Two tubes in line form a long hollow drive shaft, and a thinner shaft turns inside them at another speed. One part must join the tubes and steady the inner shaft near its middle, where it would otherwise whirl.
- Datum: end face of the first tube, x = 0. The second tube starts at x = 22.
- Both tubes: Ø40 outside, Ø34 inside, with a socket Ø34.2, 37 mm deep, in the end. Each has a Ø4 pin hole through one wall, 15 mm from its end.
- Inner shaft: Ø17, in a ball bearing 17 x 26 x 5, to sit within 60 mm of x = 0 and stay put lengthwise.
- Torque 10 N m; tubes 2,050 rpm, inner shaft 2,870 rpm.
- The bearing goes in before the tubes are joined.
- 300 a year.

Joint and bearing seat share one axis, so they belong on one turned piece. S355 is enough for 10 N m, and nothing rubs on it. Both spigots and the seat are ground in one holding, which keeps the two tubes and the inner shaft in line.

Each spigot is 35 mm long and 0.05 mm over its socket, so it presses in; a reamed hole for a 4 mm pin backs up the press fit. A Ø40 collar, 22 mm long, spaces the tubes and continues their outside.

The bearing sits in a nose at x -45 to -40, beyond the first spigot. The nose is Ø33, to pass freely inside the Ø34 tube. A shoulder stops the bearing on one side and a snap ring on the other, in a groove that leaves 3.1 mm of wall. The seat is 0.01 mm under size, so the thin outer ring is lightly gripped. From the shoulder on the bore is Ø22, 2.5 mm clear of the inner shaft all round.

CAD program (CadQuery, mm):

```python
"""Steady ring. It lies along z: the brief's x = 0 is z = 548 here, and its x runs up z."""

import cadquery as cq

TIGHT = 0.02  # off a reamed hole that grips a pin
SNUG = 0.01  # by which a thin bearing's ring is gripped, or left free to float
PRESS = 0.05  # on a ground spigot that is pressed in

B6803_OUTSIDE, B6803_WIDTH = 26, 5
SHAFT_TUBE = 40
SHAFT_TUBE_LENGTH = 300
SHAFT_TUBE_ENDS = (248, 870)
SOCKET, SHAFT_SPIGOT, CROSS_PIN = 34.2, 35, (4, 8)
SPIGOT_R = (SOCKET + PRESS) / 2
COLLAR = (SHAFT_TUBE_ENDS[0] + SHAFT_TUBE_LENGTH, SHAFT_TUBE_ENDS[1] - SHAFT_TUBE_LENGTH)  # of the steady ring, between the tubes
PIN_IN = 15  # a cross pin from its tube's end
CROSS_PINS = (COLLAR[0] - PIN_IN, COLLAR[1] + PIN_IN)
INNER_SEAT = (B6803_OUTSIDE - SNUG) / 2
INNER_BEARING = COLLAR[0] - SHAFT_SPIGOT - 10  # the middle one keeps the inner shaft from whirling
STEADY_GROOVE = (INNER_BEARING - 1.3, 1.3, 26.8)
STEADY_NOSE = INNER_BEARING - 3
STEADY_RING = [
    (INNER_SEAT, STEADY_NOSE),
    (16.5, STEADY_NOSE),
    (16.5, COLLAR[0] - SHAFT_SPIGOT - 2),
    (SPIGOT_R, COLLAR[0] - SHAFT_SPIGOT),
    (SPIGOT_R, COLLAR[0]),
    (SHAFT_TUBE / 2, COLLAR[0]),
    (SHAFT_TUBE / 2, COLLAR[1]),
    (SPIGOT_R, COLLAR[1]),
    (SPIGOT_R, COLLAR[1] + SHAFT_SPIGOT),
    (11, COLLAR[1] + SHAFT_SPIGOT),
    (11, INNER_BEARING + B6803_WIDTH),
    (INNER_SEAT, INNER_BEARING + B6803_WIDTH),
]

body = (
    cq.Workplane("XZ")
    .polyline(STEADY_RING)
    .close()
    .revolve(360, (0, 0, 0), (0, 1, 0))
    .faces("<Z")
    .edges()
    .chamfer(0.5)
    .faces(">Z")
    .edges(cq.selectors.RadiusNthSelector(-1))
    .chamfer(1)
)

# The groove of the retaining ring in the bore
start, width, floor = STEADY_GROOVE
groove = cq.Workplane("XY", origin=(0, 0, start)).circle(floor / 2).extrude(width)

# For the tube shaft's cross pins, through one wall
pin_holes = (
    cq.Workplane("YZ", origin=(SHAFT_TUBE / 2, 0, 0))
    .pushPoints([(0, z) for z in CROSS_PINS])
    .circle((CROSS_PIN[0] - TIGHT) / 2)
    .extrude(-(CROSS_PIN[1] + 2))
)

result = body.cut(groove).cut(pin_holes)
```
